This lid closes a toy's gearbox. Datum: hip axle; x rearward, y up, joint at z = 0, lid toward negative z. All in mm.

- A crank turns beyond z = -18.3, round (0, 31). The case has 4.5 mm spigots, 1.2 high, piloted for 2.3 mm screws, at (-10.6, 36), (8, 8), (-2.8, -8.6).
- Three 2 mm gear pins, standing loose in the case, end at z = -8.6, -11, -11, at (-7.3, 11.4), (1, 17.2), (-6.6, 23.9). The gears' near faces are at z = 9, 4, -0.4.
- A 5 mm axle at (0, 0) and a 3.95 mm rod at (9, 0) are pushed through last, from the case's side.
- A leg link turns on the axle from z = -22 outward, with its hub in a bearing of the toy's body.
- A battery terminal stands 1.4 mm from the rod at z = -20.4 to -23.4, and the other one likewise on the case's side. A bare steel rod could short the cells.
- A 5 mm flanged bush sits at (0, 31).
- The motor at (-13, 3.2) ends at z = -16.4, with a 10 mm boss to -18.4 and two solder tags.
- The axle carries the gearbox in the body, through the leg links' hubs. One 2.3 mm screw holds its top, driven from the front into a post at y = 44.5, z = -9, face x = 5.
- 200,000 a year.

The gears sit far from this side, so the lid has to reach for them. Three posts carry the pins' free ends and stop 0.2 mm short of the gears; the tallest crosses the joint to z = 8.8. Solid posts that long would sink, so I core them from outside as well.

The axle and rod are gripped in the case and only need guiding here: bores of 5.12 and 4.07 mm let them slide through. A sleeve covers the rod out to z = -26, past the battery terminal, and a peg to z = -21.9 keeps the leg link off the crank. Three seats take the case's spigots, and the screws go down 5 mm wells, so their heads stay inside the outline.

The motor's end boss comes through a 10.2 mm hole, with a slot across it for the solder tags.

The screw into the post runs across the mould's opening direction. A round hole would need a slide, so the lug is a fork, 2.6 mm thick and open to one side, with a gusset below. The piece is ABS with 1.5 mm walls.

A rib inside the lid backs the wall under the lug. With that wall it is 4.2 mm thick; a solid block of that, 2.8 times the wall, would sink and hold up the cooling. So I pocket it from the joint, 1.5 mm wide at the mouth. That leaves the 1.5 mm outer wall, a 1.2 mm web below and, at x = 2.4, a 1.2 mm end wall that ties the two together, so that the wall under the lug stays backed.

The part in build123d (millimetres):

```python
"""Gear lid."""

import math
from collections import namedtuple
from build123d import *

CRANK = (0, 31)
GUIDE_OFFSET = 9  # from the hip axle back to the anchor rod
THIN = 1.5
DRAFT = 0.7
Screw = namedtuple("Screw", "d pilot boss clear well tube")
SMALL = Screw(2.3, 1.85, 4.6, 2.6, 5, 7.2)
WELL_FLOOR = 1.6
SPIGOT, CLOSE_PLAY = 1.2, 0.12  # each screw boss of a limb or the gearbox stands this far into the other half, with this play
PIN_D = 2
PIN_PLAY = 0.15
AXLE_D = 5
GUIDE_EYES = (4, 3)
EYE_PLAY = 0.05
ANCHOR_D = GUIDE_EYES[0] - EYE_PLAY
LINK_Z = (22, 24.7)
GEAR_PLAY = 0.12
CENTRES = (10, 10.1, 10.1, 9.7)
MOTOR_AT, MOTOR_TILT, SECOND_BEARING = (-13, 3.2), 55, 35
CASE = [(12.6, -3.8), (12.6, 36.5), (7, 40.6), (-12, 40.6), (-15.6, 37), (-17.8, 17.2), (-25.3, 9.7), (-25.3, -0.6), (-16.5, -9.2), (-4, -12.8), (2, -12)]
CASE_HALF = 18
ANCHOR_SLEEVE = 26  # the case covers the anchor rod this far out, so that it can't short the cells' terminals
CASE_SCREWS, CASE_TIES = [(-10.6, 36), (8, 8), (-2.8, -8.6)], (125, 0, 265)
CASE_LUG, CASE_LUG_THICK = (-9, 44.5, -5), 2.6  # z, y and -x of the face that the lug is screwed to; the lug's thickness
MOTOR_FACE = 8.6
MOTOR_D = 20
MOTOR_FLATS = 15
MOTOR_NOSE = 6
WIRE_HOOKS, WIRE_D = [((-25.3, 4.5), 180), ((-16.7, 27), 173.7)], 1.2  # on the front of the case, far from cranks and links: place and bearing
WHEEL_THICK = 2.8
GEAR_FACES, PINION_LENGTHS = (16, 12.8, 8.4), (4.2, 6, 6)  # outer face of each compound gear's wheel
GEAR_PIN_ENDS, GEAR_PIN_LENGTH = (19.4, 17, 17), 28
BUSH_D, BUSH_FLANGE, BUSH_FLATS, BUSH_SEAT, BUSH_END = 5, 7, 5.8, 17.1, 14.5


def polar(at, radius, angle):
    return at[0] + radius * math.cos(math.radians(angle)), at[1] + radius * math.sin(math.radians(angle))


def bearing(a, b):
    return math.degrees(math.atan2(b[1] - a[1], b[0] - a[0]))


def box(x0, x1, y0, y1):
    return [(x0, y0), (x1, y0), (x1, y1), (x0, y1)]


def anticlockwise(points):
    area = sum(a[0] * b[1] - a[1] * b[0] for a, b in zip(points, points[1:] + points[:1]))
    return points if area > 0 else points[:1] + points[:0:-1]


def stroke(line, width):
    """The outline of a band along a line."""
    sides = []
    for k, point in enumerate(line):
        before, after = bearing(line[max(k - 1, 0)], line[max(k, 1)]), bearing(line[min(k, len(line) - 2)], line[min(k + 1, len(line) - 1)])
        bend = ((after - before + 180) % 360 - 180) / 2
        sides.append([polar(point, width / 2 / math.cos(math.radians(bend)), before + bend + turn) for turn in (90, -90)])
    return [s[0] for s in sides] + [s[1] for s in sides[::-1]]


def slab(points, z0, z1, draft=DRAFT, radius=0):
    """A polygon at z0, drawn to z1 and narrowing by the draft."""
    points = anticlockwise(points)
    wire = Wire.make_polygon([(x, y, z0) for x, y in (points if z1 > z0 else points[::-1])])
    face = Face(wire.fillet_2d(radius, wire.vertices()) if radius else wire)
    return Solid.extrude_taper(face, (0, 0, z1 - z0), draft) if draft else Solid.extrude(face, (0, 0, z1 - z0))


def rib(points, tip, root, radius=0):
    """A wall with this outline at its tip, growing toward its root."""
    grow = abs(root - tip) * math.tan(math.radians(DRAFT))
    points = anticlockwise(points)
    wide = stroke([points[-1], *points, points[0]], 2 * grow)[::-1][1:len(points) + 1]
    return slab(wide, root, tip, radius=radius and radius + grow)


def peg(at, d, z0, z1, draft=DRAFT):
    """A round of diameter d at z0, narrowing toward z1."""
    length, plane = abs(z1 - z0), Plane((*at, z0), x_dir=(1, 0, 0), z_dir=(0, 0, z1 - z0))
    return Solid.make_cone(d / 2, d / 2 - length * math.tan(math.radians(draft)), length, plane) if draft else Solid.make_cylinder(d / 2, length, plane)


def boss(at, d, tip, root, draft=DRAFT):
    return peg(at, d, tip, root, -draft)


def turned(profile, at=(0, 0)):
    """A body of revolution about z from (radius, z) corners; a list is a curve through its points, or a spherical cap to its one point."""
    edges, here = [], profile[0]
    for step in profile[1:] + profile[:1]:
        points = [(r, 0, z) for r, z in [here, *(step if isinstance(step, list) else [step])]]
        if len(points) == 3:
            edges.append(Edge.make_spline(points))
        elif isinstance(step, list):
            (_, _, pole), (r, _, z) = sorted(points)
            chord = math.hypot(r, pole - z)
            edges.append(Edge.make_bezier(points[0], (chord ** 2 / (2 * r), 0, pole), points[1], weights=[1, r / chord, 1]))
        else:
            edges.append(Edge.make_line(*points))
        here = points[-1][::2]
    return Solid.revolve(Face(Wire(edges)), 360, Axis.Z).translate(Vector(at))


def fused(*solids):
    return solids[0].fuse(*solids[1:]) if len(solids) > 1 else solids[0]


def bore(at, d, z0, z1, lead=0.3, draft=0):
    """A hole from its mouth at z0, with a lead-in."""
    way, end = math.copysign(lead, z1 - z0), d / 2 - abs(z1 - z0) * math.tan(math.radians(draft))
    return turned([(0, z0), (d / 2 + lead, z0), (d / 2, z0 + way), (end, z1), (0, z1)], at)


def pilot(at, screw, z0, z1, lead=0.3):
    """The cored hole that a tapping screw forms its thread in."""
    return bore(at, screw.pilot + 0.05, z0, z1, lead, 0.55)


def dowel(at, d, root, tip, draft=0.5, lead=0.3):
    """A pin of diameter d at its chamfered tip."""
    way, grow = math.copysign(lead, tip - root), abs(tip - root) * math.tan(math.radians(draft))
    return turned([(0, root), (d / 2 + grow, root), (d / 2, tip - way), (d / 2 - lead, tip), (0, tip)], at)


def well(at, screw, joint, outside):
    """The well that a screw goes down, and its clearance hole through the floor at the joint."""
    floor = joint + math.copysign(WELL_FLOOR, outside - joint)
    return boss(at, screw.well, floor, outside).fuse(peg(at, screw.clear, floor, 2 * joint - floor, 0))


def spigot(at):
    """The end of a screw boss, which stands across the seam at z = 0."""
    return dowel(at, SMALL.boss - CLOSE_PLAY, 0, -SPIGOT)


def spigot_seat(at, z=0):
    return bore(at, SMALL.boss, z, z - SPIGOT)


ALONG_X = Plane.YZ.location  # stands a shape's z along x: its x and y become y and z
HANDS = (1, -1)


def keyed(d, flats, z0, z1, draft, square=False):
    """A round with two flats, or four."""
    long = flats / 2 if square else d
    return peg((0, 0), d, z0, z1, draft) & slab(box(-flats / 2, flats / 2, -long, long), z0, z1, draft)


def gear_axes():
    """Motor, three compound gears and crankshaft."""
    first = polar(MOTOR_AT, CENTRES[0], MOTOR_TILT)
    second = polar(first, CENTRES[1], SECOND_BEARING)
    span = math.dist(second, CRANK)
    turn = math.degrees(math.acos((CENTRES[2] ** 2 + span ** 2 - CENTRES[3] ** 2) / (2 * CENTRES[2] * span)))
    return [MOTOR_AT, first, second, polar(second, CENTRES[2], bearing(second, CRANK) + turn), CRANK]


AXES = gear_axes()
MOTOR_PLACE = Pos(MOTOR_AT) * Rot(0, 0, MOTOR_TILT)  # its flats face along x


def case_body(side, wall=0):
    edge = stroke([CASE[-1], *CASE, CASE[0]], 2 * wall)[1:len(CASE) + 1] if wall else CASE
    return slab(edge, 0, side * (CASE_HALF - wall), 0.55, 3 - wall)


def case_wells():
    return [well(at, SMALL, -SPIGOT, -CASE_HALF - 1) for at in CASE_SCREWS]


def case_bores(side):
    """For the bush, which goes in from outside, and for the hip axle and the anchor rod, which come through from the case's side."""
    seat = fused(Pos(CRANK) * keyed(BUSH_FLANGE + 0.2, BUSH_FLATS + 0.2, side * CASE_HALF, side * BUSH_SEAT, 0), bore(CRANK, BUSH_D + GEAR_PLAY, side * BUSH_SEAT, side * BUSH_END, 0.2))
    fit = -0.06 if side > 0 else CLOSE_PLAY  # the rods are tight in the case and slide through the lid
    sleeve = bore((GUIDE_OFFSET, 0), ANCHOR_D + 0.3, side * ANCHOR_SLEEVE, side * CASE_HALF, 0.1, 0.55)
    return [seat, sleeve, *(bore(at, d + fit, side * CASE_HALF, side * (BUSH_END - 0.5)) for at, d in (((0, 0), AXLE_D), ((GUIDE_OFFSET, 0), ANCHOR_D)))]


def spacer_cores():
    return [peg(at, 2.6, -CASE_HALF, end - GEAR_PIN_LENGTH - 1.6) for at, end in zip(AXES[1:4], GEAR_PIN_ENDS)]


def hook_places():
    return [Pos(at) * Rot(0, 0, way) for at, way in WIRE_HOOKS]


def hook_notches():
    """Each is narrower than the four wires that are pushed into it."""
    return [place * slab(box(0.2, WIRE_D + 0.15, -2.3, 2.3), 0, 4 * WIRE_D + 0.4, 0.55) for place in hook_places()]


def motor_ribs(side):
    """Ribs round the motor's can; in the case also a ledge for its face, and a seat for its nose that is open toward the first gear."""
    root, r, flat = side * (CASE_HALF - 0.5), MOTOR_D / 2 + 0.25, MOTOR_FLATS / 2 + 0.25
    ribs = [rib(box(-0.7, 0.7, way * r, way * (r + 2.5 + way)), 0, root) for way in HANDS] + [rib(box(-flat - 4, -flat, y - 0.6, y + 0.6), 0, root) for y in (-4.5, 4.5)]
    if side > 0:
        ribs += [rib(box(-0.55, 0.55, way * 6.5, way * (r + 1)), MOTOR_FACE + 0.3, root) for way in HANDS]
        opening = slab([(0, 0), polar((0, 0), 12, -62), polar((0, 0), 12, 62)], MOTOR_FACE, root, 0.55)
        ribs.append(boss((0, 0), MOTOR_NOSE + 2.6, MOTOR_FACE + 0.3, root).cut(opening, peg((0, 0), MOTOR_NOSE + PIN_PLAY, MOTOR_FACE, root, 0.55)))
    else:
        ribs += [rib(box(flat, flat + 1.5, y - 0.6, y + 0.6), 0, root) for y in (-5.5, 5.5)]
    return [MOTOR_PLACE * r for r in ribs]


side = -1

outer, root = side * CASE_HALF, side * (CASE_HALF - 0.5)
if side > 0:
    stops = [GEAR_FACES[0] + 0.2, GEAR_FACES[1] + 0.2, GEAR_FACES[2] + 0.2]
else:
    stops = [face - WHEEL_THICK - length - 0.2 for face, length in zip(GEAR_FACES, PINION_LENGTHS)]
spacers = [boss(at, PIN_D + (2.1 if side > 0 else 2.4), stop, root) for at, stop in zip(AXES[1:4], stops)]
if side > 0:  # the bosses of the second and third gear are opened toward the wheel that passes them
    for k in (1, 2):
        spacers[k] -= Pos(AXES[k + 1]) * Rot(0, 0, bearing(AXES[k + 1], AXES[k])) * slab(box(0.5, 4, -4, 4), stops[k], CASE_HALF - THIN, 1)
inside = [boss(at, SMALL.boss if side > 0 else SMALL.tube, 0, root) for at in CASE_SCREWS]
inside += [rib(stroke([at, polar(at, 6, way)], 4), 0, root) for at, way in zip(CASE_SCREWS, CASE_TIES) if side > 0]
if side < 0:  # one of the motor's ribs is tied to the screw tube beside it
    inside.append(rib(stroke([polar(MOTOR_AT, MOTOR_D / 2 + 1.1, MOTOR_TILT - 90), CASE_SCREWS[2]], 1.4), 0, root))
axle_boss = boss((0, 0), AXLE_D + 3, side * BUSH_END, root)
if side < 0:  # in the lid it is opened toward the motor; a rib backs the wall under the lug
    axle_boss -= Rot(0, 0, bearing((0, 0), MOTOR_AT)) * slab(box(1.6, 6, -6, 6), side * BUSH_END, root, 0.55)
    end, low, web = -CASE_LUG[2] - CASE_LUG_THICK, CASE[2][1] - 4.2, 1.2
    pocket = slab(box(end + web, 13, low + web, CASE[2][1] + 1), 0, root)  # from the joint, so that the rib doesn't sink; the outer wall and the floor stay whole
    inside.append(rib(box(end, 12, low, CASE[2][1]), 0, root) - pocket)
inside += [axle_boss, *(boss(at, d, side * BUSH_END, root) for at, d in ((CRANK, BUSH_FLANGE + 2), ((GUIDE_OFFSET, 0), ANCHOR_D + 2.8)))]
with BuildPart() as half:
    add(case_body(side))
    add(case_body(side, THIN).cut(*inside, *motor_ribs(side)), mode=Mode.SUBTRACT)
    add([*spacers, peg((GUIDE_OFFSET, 0), ANCHOR_D + 2.3, outer, side * ANCHOR_SLEEVE, 0.5)])
    add(peg((0, -AXLE_D / 2 - 2), 3, outer, side * (LINK_Z[0] - 0.1)))  # keeps the leg link off the crank
    add(case_bores(side), mode=Mode.SUBTRACT)
    if side > 0:
        add([peg(AXES[1], PIN_D + 2.4, outer, GEAR_PIN_ENDS[0] + 1.2), *(spigot(at) for at in CASE_SCREWS)])
        add([place * slab(box(-1, WIRE_D + 1.5, -2, 2), 0, 4 * WIRE_D + 2) for place in hook_places()])
        add([boss(at, PIN_D + 0.02, end + 0.05, stop, 0.55) for at, end, stop in zip(AXES[1:4], GEAR_PIN_ENDS, stops)], mode=Mode.SUBTRACT)
        add([*hook_notches(), peg(MOTOR_AT, PIN_D + 1, CASE_HALF - THIN, outer, 0), *(pilot(at, SMALL, -SPIGOT, CASE_HALF - THIN) for at in CASE_SCREWS)], mode=Mode.SUBTRACT)
    else:
        for at, end, stop in zip(AXES[1:4], GEAR_PIN_ENDS, stops):
            floor = end - GEAR_PIN_LENGTH - 0.15
            add(bore(at, PIN_D + 0.03 + 2 * (stop - floor) * math.tan(math.radians(0.55)), stop, floor, 0.5, 0.55), mode=Mode.SUBTRACT)
        add([*spacer_cores(), *(spigot_seat(at) for at in CASE_SCREWS)], mode=Mode.SUBTRACT)
        add([*case_wells(), peg(MOTOR_AT, 10.2, THIN - CASE_HALF, outer, 0), MOTOR_PLACE * slab(box(-3.4, -1.4, -8, 8), THIN - CASE_HALF, outer, 0)], mode=Mode.SUBTRACT)
        x, y, z = CASE_LUG  # a forked lug for the screw into the torso
        fork = [(CASE[2][1] - 1, 0), (y + 3.6, 0), (y + 3.3, x - 3.2), (y + 1.45, x - 3.2), (y + 1.3, x + 1.4), (y - 1.3, x + 1.4), (y - 1.45, x - 3.2), (CASE[2][1] - 1, x - 3.2)]
        add((ALONG_X * slab(fork, -z - 4, -z + 1, 0)) & slab(box(-z - CASE_LUG_THICK, -z, 30, 60), 0, x - 4, 0.55))
        add(slab([(-z - 1, CASE[2][1] - 1), (-z - 1, y + 3), (-z - CASE_LUG_THICK, y + 3), (-z - 10, CASE[2][1] - 1)], 0, -3.2))  # its gusset

result = half.part
```
